Design the threaded seat for an M6 deck bolt under a robot arm's base; there are four per arm, 80 a year. The bolt comes from below and stands 8 mm above the deck. On the deck lies a 5 mm plate with a 10.5 mm hole, and on that an aluminium flange, 6.5 mm thick, with a 10 mm hole and a recess of 13.5 × 2.5 mm in its top. A bearing ring turns 12 mm above the deck, right over the hole, and no bolt may ever touch it, even one that is too long. The arm's tilting pulls each bolt with up to 1,000 N, outdoors in the wet.

The bolt's short end is the problem: thread in the flange alone would start 5 mm up and catch 3 mm of it. So the piece reaches down through the plate to 0.2 mm above the deck, and the bolt gets 7.8 mm of thread, 1.3 diameters. The small gap makes the bolt clamp flange and plate, not the insert.

It is turned from 303 stainless, which resists rain and cuts easily. A head of 13 × 2.5 mm takes the pull on the flange: 1,000 N over 54 mm² is 19 MPa. Tightening presses harder: 10 N m, usual for an M6 bolt of grade 8.8, clamps with about 10 / (0.2 × 0.006) = 8,300 N, or 154 MPa. The flange's 6061-T6 bears that too, as it yields at about 275 MPa. The 10.04 mm shank is pressed in, which keeps it from turning under the wrench.

The total length of 11.3 mm puts the head 0.5 mm below the bearing. The hole is blind, with 1 mm of steel left at its end, so a long bolt stops inside.

CAD program (build123d, mm):

```python
"""Deck insert. z = 0 is its lower end, 0.2 above the deck. Pressed into the flange up to its head, it reaches through the plate. It is blind, so that no bolt can meet the bearing."""

from build123d import *

PLAY = 0.2
PRESS = 0.04
LEAD_IN = 0.5
PITCH = {2.5: 0.45, 3: 0.5, 4: 0.7, 5: 0.8, 6: 1.0}
FLOOR_T = 5
INSERT_D = 10
INSERT_HEAD = (13, 2.5)
INSERT_TAP = 8.8
INSERT_CAP = 1
PAN_T = 6.5


def facing(at, way, x_way=None):
    """A place whose z looks along way."""
    return Plane(origin=at, x_dir=x_way, z_dir=way).location


def half_section(*corners):
    """The sketch of a round piece, from (diameter, z) corners."""
    with BuildSketch(Plane.XZ) as half:
        Polygon(*[(d / 2, z) for d, z in corners], align=None)
    return half.sketch


def drilled(d, depth):
    return Solid.make_cylinder(d / 2, depth, Plane.XY.offset(-depth))


DOWN = (0, 0, -1)
CUT = Mode.SUBTRACT
INSERT_L = FLOOR_T + PAN_T - PLAY

(head, high), d, c = INSERT_HEAD, INSERT_D + PRESS, LEAD_IN
with BuildPart() as insert:
    revolve(half_section((0, 0), (d - 2 * c, 0), (d, c), (d, INSERT_L - high), (head, INSERT_L - high), (head, INSERT_L), (0, INSERT_L)), Axis.Z)
    with Locations(facing((0, 0, 0), DOWN)):
        add(drilled(6, INSERT_TAP), mode=CUT)
        add(drilled(6 - PITCH[6], INSERT_L - INSERT_CAP), mode=CUT)

result = insert.part
```
